- First gear of a solar toy's drive, fixed on the motor's shaft.
- Shaft: plain round steel, 2 mm, ending 8 mm from the motor's front face (the datum).
- Gearbox wall: its gear side lies 1.3 mm from the datum. The shaft can shift 0.15 mm toward the motor, with some play of the rotor on top.
- Driven wheel: acetal, 30 teeth, module 0.5, 20° pressure angle, profile shift -0.3, at 10 mm centres. Its teeth lie 2.55 to 4.75 mm from the datum and float 0.25 mm either way.
- Reduction wanted: 3:1.
- Torque up to 0.55 mN·m, about 2,300 rpm, no lubrication.
- 60,000 a year.

The ratio and the centres call for 10 teeth at module 0.5. So few teeth would be undercut, so I shift the profile by +0.3 to match the wheel's -0.3. The root circle is then 3.9 mm across, which leaves a ring of about 0.95 mm round the shaft.

A plain round press bore in such a thin ring would need a very close tolerance. I mould eight flats instead, 1.91 mm across. They crush locally on the 2 mm shaft and still grip, and the torque is tiny. Each end has a lead-in.

The pinion is 5.8 mm long. Pressed flush with the shaft's end, it starts 2.2 mm from the motor, so it stands 0.9 mm off the wall and covers the wheel at both ends of its float. Only if the rotor's play carries it more than 0.1 mm outward while the wheel floats toward the motor does the excess leave a sliver of the wheel's 2.2 mm face bare, which does no harm at this torque. The flush end also means that no gauge is needed for pressing. Acetal runs dry against the wheel. That is acetal too, and such a pair wears faster than two unlike plastics, but the teeth carry 0.22 N at most.

The part in build123d (millimetres):

```python
"""Pinion. Its end toward the motor lies on z = 0, 2.2 mm from the motor's front face, and +Z points away from the motor.
MOTOR_Y, GEAR_Y and PINION_Y count from the toy's middle plane, 0.8 mm behind that face."""

import math
from build123d import *

WALL = 1.2
MOTOR_SHAFT_L = 8
MODULE = 0.5
PINION_TEETH = 10
SHIFT = 0.3
BACKLASH = 0.15
MOTOR_Y = 0.8
GEAR_Y = MOTOR_Y + 0.1 + WALL
GEAR_GAP = 0.9
PINION_Y = GEAR_Y + GEAR_GAP
PINION_W = MOTOR_Y + MOTOR_SHAFT_L - PINION_Y  # it is pressed on flush with the shaft's end
PINION_BORE = 1.91  # across the eight flats of its bore, which crush on the motor's plain shaft


def turned(points, axis=Axis.Z, plane=Plane.XZ, rounds=()):
    """A profile turned about an axis; rounds are (corner, radius)."""
    with BuildPart() as solid:
        with BuildSketch(plane) as profile:
            Polygon(*points, align=None)
            for corner, radius in rounds:
                fillet(profile.vertices().sort_by_distance(corner)[0], radius)
        revolve(axis=axis)
    return solid.part


def gear_outline(teeth, shift):
    """Involute teeth of 20 degrees, one of them on +X."""
    pitch_r, pressure = MODULE * teeth / 2, math.radians(20)
    base_r, root_r, tip_r = pitch_r * math.cos(pressure), pitch_r - MODULE * (1.4 - shift), pitch_r + MODULE * min(1 + shift, 1.1)
    involute = lambda angle: math.tan(angle) - angle
    thick = MODULE * (math.pi / 2 + 2 * shift * math.tan(pressure)) - BACKLASH / 2
    half = lambda r: thick / (2 * pitch_r) + involute(pressure) - involute(math.acos(min(base_r / r, 1)))
    at = lambda r, angle: Vector(r * math.cos(angle), r * math.sin(angle))
    radii = [root_r + (tip_r - root_r) * k / 5 for k in range(6)]
    edges = []
    for k in range(teeth):
        middle, gap = 2 * math.pi * k / teeth, math.pi / teeth
        rising, falling = [at(r, middle - half(r)) for r in radii], [at(r, middle + half(r)) for r in radii[::-1]]
        edges += [Edge.make_spline(rising), Edge.make_three_point_arc(rising[-1], at(tip_r, middle), falling[0]), Edge.make_spline(falling),
                  Edge.make_three_point_arc(falling[-1], at(root_r, middle + gap), at(root_r, middle + 2 * gap - half(root_r)))]
    return Face(Wire(edges))


def bore(d, length, lead=0.25):
    """A through bore with a lead-in at each end."""
    r = d / 2
    return turned([(0, 0), (r + lead, 0), (r, lead), (r, length - lead), (r + lead, length), (0, length)])


def pinion_bore():
    """An eight-sided bore with a lead-in at each end."""
    with BuildPart() as way:
        with BuildSketch():
            RegularPolygon(PINION_BORE / 2, 8, major_radius=False)
        extrude(amount=PINION_W)
        add(bore(PINION_BORE - 0.1, PINION_W, 0.35))
    return way.part


with BuildPart() as pinion:
    extrude(gear_outline(PINION_TEETH, SHIFT), PINION_W)
    add(pinion_bore(), mode=Mode.SUBTRACT)

result = pinion.part
```
